Behind the cloth of a worn harness, something must take the screws of each muscle bracket and spread their load. Make it for 40 places a year.

Work from the centre of the four M4 screws, at ±21 mm across and ±11 mm along. The bracket in front has wings 56 mm wide. The cloth between is squeezed to 2.5 mm. The screws are 12 mm long under the head and pass through 5 mm of bracket first; their tips must not stand out towards the body.

The muscle pulls along the cloth, 21 mm in front of it, with 230 N in use and 1,000 N at worst, so the joint tips. On one side of the screws the cloth offers only about 25 mm; on the other there is more than 40 mm. The wearer feels this part through padding, and carries eight of them.

Tipping sets the length: 1,000 N × 21 mm is 21 N m, and a longer plate turns that into smaller end forces. The plate runs 24 mm one way from the screws and 40 mm the other, 64 mm in all, which brings the couple to about 330 N.

The long end stands 29 mm past the nearest screws, so it bends with 330 × 29 = 9.6 N m. Across the two side bars at the holes, 2 × 8 × 5²/6 = 67 mm³, that gives about 145 MPa. 6061-T6 yields near 275 MPa.

A 32 × 50 mm window leaves 12 mm side bars for the threads and 7 mm end bars. It saves about 21 g a plate, 170 g on the wearer.

At 5 mm thick, the plate gives the screws 4.5 mm of thread and hides their tips. Corners of 12 mm radius keep points off the body. It is laser-cut, then drilled and tapped M4 in a jig.

The model, in CadQuery:

```python
"""Backing plate."""

import cadquery as cq

WING_SPAN = 56
ANCHOR_PITCH = (42, 22)
ANCHOR_THREAD = 4
BACKING_T, BACKING_R, BACKING_WINDOW = 5, 12, (32, 50)
BACKING_ENDS = (-24, 40)  # from the middle of its screws: long, so that the bracket's tipping presses gently
BACKING_L, BACKING_MIDDLE = BACKING_ENDS[1] - BACKING_ENDS[0], sum(BACKING_ENDS) / 2

window = (
    cq.Workplane("XY", origin=(0, BACKING_MIDDLE, 0))
    .rect(*BACKING_WINDOW)
    .extrude(BACKING_T)
    .edges("|Z")
    .fillet(BACKING_R / 2)
)

anchors = (
    cq.Workplane("XY")
    .rarray(*ANCHOR_PITCH, 2, 2)
    .circle(ANCHOR_THREAD / 2)
    .extrude(BACKING_T)
)

plate = (
    cq.Workplane("XY", origin=(0, BACKING_MIDDLE, 0))
    .rect(WING_SPAN, BACKING_L)
    .extrude(BACKING_T)
    .edges("|Z")
    .fillet(BACKING_R)
    .cut(window)
    .cut(anchors)
)

result = plate
```
